- The finger grip of a door latch on a drone's cargo box: a finger swings it through 90°, and it turns the latch's claw with it.
- Everything turns on an upright Ø4 pin; datum at the middle of the claw, x outward.
- The claw's ends each have a straight groove along x, 8.2 mm wide and 2 mm deep, its floor at z ±20. The claw reaches out to x 12 between them.
- The fork that holds the pin is 53 mm high inside. A spring washer on the pin, pressed to 1 mm, takes up the play and leaves 52 mm of height for this piece.
- Turning the claw against the door's seal takes about 0.4 N m.
- Wet or gloved fingers, salt, sun.
- 80 a year, for 40 aircraft.

Two grooves to drive and a finger to admit lead to a U-shaped bow whose arms lie in the grooves. It is printed in PA12, which is tough and needs no coat in salt air.

The arms are 8 mm wide, 0.2 mm less than the grooves, to key the bow to the claw with little play. The grooves are only 2 mm deep: if the grip's 2.2 mm rounding ran along the arms' inner edges as far as the pin, no flat flank would lie in them and the bow would drive on the grooves' lips. So these edges are square from x 0 to 9, past the grooves' outer ends. The arms are 6 mm thick and fill the height from z 20 to 26 on each side. Each ends in a round eye with a 4.3 mm hole for the pin.

The bow reaches 38 mm out. That leaves 20 mm between it and the claw, over 40 mm of height: an adult's fingertip is about 14 mm thick, and some 18 mm in a glove. A reach of 28 mm would leave 10 mm, too little even for a bare finger. At 35 mm from the pin, 0.4 N m takes 11.4 N. Each arm bends under 5.7 N × 27 mm, about 3 MPa on its rounded section.

The outer corners have R 14, and the edges of the grip are rounded by 2.2 mm for the finger.

The part in build123d (millimetres):

```python
"""Latch loop."""

from build123d import *

PIN_D = 4
GLUE = 0.2  # the eyes' diameter is this much less than the arms' width; nothing is bonded here
LOOP_H = 52
LOOP_REACH = 38  # leaves 20 beside the claw for a gloved finger
LOOP_T = 6
LOOP_W = 8
SQUARE_L = 9  # so far out the arms' inner edges are square, to bear on the flanks of the claw's grooves


def posts(points, d, start, end, mode=Mode.ADD, on=Plane.XY):
    """Round bosses at points of a plane, between two heights over it."""
    with BuildSketch(on.offset(start)) as circles:
        with Locations(*points):
            Circle(d / 2)
    extrude(circles.sketch, amount=end - start, dir=on.z_dir, mode=mode)


def holes(points, d, start, end, on=Plane.XY):
    posts(points, d, start, end, Mode.SUBTRACT, on)


def outline(points):
    """A face inside the points; a third number rounds that corner."""
    with BuildSketch() as shape:
        with BuildLine():
            Polyline(*[p[:2] for p in points], close=True)
        make_face()
        for x, y, radius in (p for p in points if len(p) > 2):
            fillet(shape.vertices().sort_by_distance((x, y, 0))[0], radius)
    return shape.sketch


def prism(points, start, end, mode=Mode.ADD, on=Plane.XY):
    extrude(on.offset(start) * outline(points), amount=end - start, dir=on.z_dir, mode=mode)


CENTRE = [(0, 0)]

with BuildPart() as loop:
    half, inner = LOOP_H / 2, LOOP_H / 2 - LOOP_T
    prism([(0, half), (LOOP_REACH, half, 14), (LOOP_REACH, -half, 14), (0, -half), (0, -inner), (LOOP_REACH - LOOP_T, -inner, 14 - LOOP_T),
           (LOOP_REACH - LOOP_T, inner, 14 - LOOP_T), (0, inner)], -LOOP_W / 2, LOOP_W / 2, on=Plane.XZ)
    fillet([e for e in loop.edges() if abs(e.center().Y) > 1 and e.center().X > 1], 2.2)
    for way in (-1, 1):
        edge, middle = way * inner, way * (half - LOOP_T / 2)
        prism([(0, edge), (SQUARE_L, edge), (SQUARE_L, middle), (0, middle)], -LOOP_W / 2, LOOP_W / 2, on=Plane.XZ)  # fills the rounding
        posts(CENTRE, LOOP_W - GLUE, way * inner, way * half)
    holes(CENTRE, PIN_D + 0.3, -half, half)

result = loop.part
```
